Background: a soda maker's bottle is protected by two spring-loaded relief valves, and this is the moving part of each. Distances are measured back from the crest of the valve's seat.

- Seat: a raised ring, 5.7 mm inside and 6.5 mm outside.
- A rubber disc, 8 mm across and 2 mm thick, seals on it and is dented 0.3 mm. The poppet must hold this disc, also when gas rushes past.
- It moves in a bore about 10.5 mm across and lifts 2 mm. Nothing may drag, as the opening pressure has to repeat.
- Spring: 8 mm outside, 5.8 or 6 mm inside, its front end 6 mm back. It pushes up to 44 N.
- A 3.5 mm steel piston sometimes pushes on the disc's middle to vent the bottle.
- Moist CO2 and splashes of drinking water, 5 to 40 °C.
- Two in each machine, so 200,000 a year.

Repeatable opening means no sliding seal, so the poppet is loose in its bore: 10.2 mm across, with about 0.17 mm of clearance a side. Acetal slides well without grease and doesn't mind water.

The disc sits 1.4 mm deep in a pocket that is 8.1 mm across at its floor and 7.7 mm at its mouth. This shallow dovetail keeps the 8 mm disc without glue, and it is slight enough to strip off the mould's core. The disc stands 0.6 mm proud, so 0.3 mm is still left between poppet and seat once the rubber is dented. Gas and piston both press the disc into its pocket.

At the back a 5.5 mm stub centres the spring, and the shoulder round it, 5.7 mm behind the front face, takes the load. A 3 mm hole cores the stub to even out the walls and leaves a 2 mm floor behind the disc. The piece is injection moulded in a straight pull.

The part in CadQuery (millimetres):

```python
"""Poppet. Its front face lies at z = 0, 0.3 mm behind the seat's crest when the valve is shut, and z points toward the seat."""

from math import radians, tan
import cadquery as cq

DRAFT = 1
FINE_DRAFT = 0.6
DISC_D = 8
DISC_SUNK = 1.4
POPPET_D = 10.2
POPPET_L = 5.7


def lean(height, angle=DRAFT):
    return abs(height) * tan(radians(angle))


def post(d, z0, z1, taper=FINE_DRAFT):
    """A drafted boss or cored hole, d across at z0 and narrower toward z1."""
    return cq.Solid.makeCone(
        d / 2,
        d / 2 - lean(z1 - z0, taper),
        abs(z1 - z0),
        pnt=cq.Vector(0, 0, z0),
        dir=cq.Vector(0, 0, 1 if z1 > z0 else -1),
    )


poppet = (
    cq.Workplane(obj=post(POPPET_D, 0, -POPPET_L))
    .union(cq.Workplane(obj=post(5.5, -POPPET_L, -POPPET_L - 2.5)))  # centres the spring
    .cut(cq.Workplane(obj=post(DISC_D + 0.1, -DISC_SUNK, 0, taper=8)))  # a dovetail keeps the disc, and both gas and piston press it in
    .cut(cq.Workplane(obj=post(3, -POPPET_L - 2.5, -DISC_SUNK - 2)))
)

result = poppet
```
